Along each long side of a 10 t flat cart, something must close the deck's edge and stop it from sagging between its supporting ribs.

- It is welded under the deck plate, with its outer face 985 mm from the cart's centre line.
- It fits between two end plates whose inner faces are 3520 mm apart.
- Six ribs, 25 mm thick, come out from the frame to carry it, at 260, 760 and 1260 mm either side of mid-length. Their ends will be cut to suit it.
- A timber bearer may stand over it with 30 N per millimetre of length.
- The outside is seen and gets knocked.
- Annual need: 200.

Between ribs the edge spans up to 520 mm, so the bearer bends it with 30 x 520² / 8 = 1.0 kN·m. A flat strip would do for looks but gives the ribs little to hold. A channel 130 mm high and 60 mm wide, with 10 mm walls, has a section modulus of about 84 cm³, and the stress is only 12 MPa.

The channel's back faces outward and gives a plain, stiff face. Its open side takes the rib ends, which can be welded inside between the flanges. The top flange lies flat under the deck and offers a long seam.

S235 channel of this section isn't a common stock size and is ordered specially; it is then simply sawn square to 3520 mm. It needs no holes, bends or other machining, and it is painted together with the frame after welding.

The part in CadQuery (millimetres):

```python
"""Skirt, drawn on end: z runs along the cart from mid-length, x is the height from mid-height, and the outer face is y = 0."""

import cadquery as cq

DECK_L = 3600
DECK_LIP = 15  # over skirts and end plates
PLATE = 25  # all structural plate
END_Y = DECK_L / 2 - DECK_LIP  # outer face of an end plate
INNER_Y = END_Y - PLATE
SKIRT_H, SKIRT_W, SKIRT_T = 130, 60, 10


def both_sides(points):
    """An outline's right half, and its mirror image."""
    return [*points, *[(-x, y) for x, y in reversed(points)]]


def channel(h, w, t):
    """A channel's section: its back on y = 0, its flanges toward +y."""
    points = both_sides([(h / 2, 0), (h / 2, w), (h / 2 - t, w), (h / 2 - t, t)])
    return cq.Workplane("XY").polyline(points).close()


skirt = channel(SKIRT_H, SKIRT_W, SKIRT_T).extrude(INNER_Y, both=True)

result = skirt
```
